Four hollow arms drop from above into slots in the sides of a fog head, and this part closes the head over them for good. Origin: the head's axis, level with its upper rim.

The rim is 82 mm square outside with 15 mm corners, and its PP wall is 2.5 mm thick. Each arm has a flat ear behind that wall, 50 mm wide, reaching from about 6 to 31 mm below the rim. The ear's inner face is 36.15 mm from the axis. Between its ears each arm is open over 38 mm of width, and the fog passes there, so keep that free.

An arm weighs about 30 g, and a weld bead already seals its root and takes the knocks. You only have to stop a loose arm from slipping inward. Chlorine fog wets the inside all the time. 2,000 heads a year.

The head is PP, so the cap is PP too: the two can be hot-plate welded into a tight joint without a seal, and chlorine doesn't harm either.

Its lid is 2.5 mm thick and follows the rim's 82 mm square, with edges sloping in by 4 degrees.

To hold the arms I use the corners, the only places the fog doesn't need. A blade hangs across each corner, 24 mm deep, 2 mm thick and about 18 mm wide. Each of its two ends stands 0.2 to 0.5 mm behind the ear of a neighbouring arm, so four blades back up all eight ear ends. The ends stay more than 21 mm from each arm's middle, and the opening reaches only 19 mm, so they leave the fog's way clear.

Lid and blades draw straight out of a plain two-part mould.

The model, in build123d:

```python
"""Hub cap. Heights count from the floor here: the head's upper rim, the brief's origin, lies at z = 1206."""

import math
from build123d import *

THIN = 2.5  # small mouldings
DRAFT = 1
PIN_DRAFT = 0.6
HUB_W, HUB_R, HUB_Z = 82, 15, (1151, 1206)
ARM_ROOT = (42, 34)


def tan(degrees):
    return math.tan(math.radians(degrees))


def square(width, r):
    return (-width / 2, width / 2, -width / 2, width / 2, r)


def outline(plan, z, inset=0, on=Plane.XY):
    """A rounded rectangle (x0, x1, y0, y1, corner radius) at height z, drawn in by inset."""
    x0, x1, y0, y1, r = plan
    with BuildSketch(on.offset(z)) as sketch:
        with Locations(((x0 + x1) / 2, (y0 + y1) / 2)):
            if r > inset and r:
                RectangleRounded(x1 - x0 - 2 * inset, y1 - y0 - 2 * inset, r - inset)
            else:
                Rectangle(x1 - x0 - 2 * inset, y1 - y0 - 2 * inset)
    return sketch.sketch


def drafted(plan, start, end, inset=0, draft=DRAFT, mode=Mode.ADD, on=Plane.XY):
    """That outline from start to end, narrowing by the draft angle on the way."""
    if draft < 0:
        start, end, inset, draft = end, start, inset + abs(end - start) * tan(draft), -draft
    with BuildPart() as body:
        extrude(outline(plan, 0, inset), abs(end - start), taper=draft)
        if end < start:
            mirror(about=Plane.XY, mode=Mode.REPLACE)
    add(on.offset(start).location * body.part, mode=mode)


HUB_PLAN = square(HUB_W, HUB_R)
ARM_EAR = (-THIN - 0.35, -THIN - 2.35)  # the ears lie behind the hub's wall

reach = HUB_W / 2 + ARM_EAR[1] - 0.1
with BuildPart() as cap:
    drafted(HUB_PLAN, HUB_Z[1], HUB_Z[1] + THIN, draft=4)
    for turn in range(45, 360, 90):  # four blades stand behind the arms' ears
        on = Plane.XY.rotated((0, 0, turn))
        middle = (reach + ARM_ROOT[0] / 2 + 2) / math.sqrt(2)
        half = (reach - ARM_ROOT[0] / 2 - 2) / math.sqrt(2)
        drafted((middle - 2, middle, -half, half, 0), HUB_Z[1], HUB_Z[1] - 24, draft=PIN_DRAFT, on=on)

result = cap.part
```
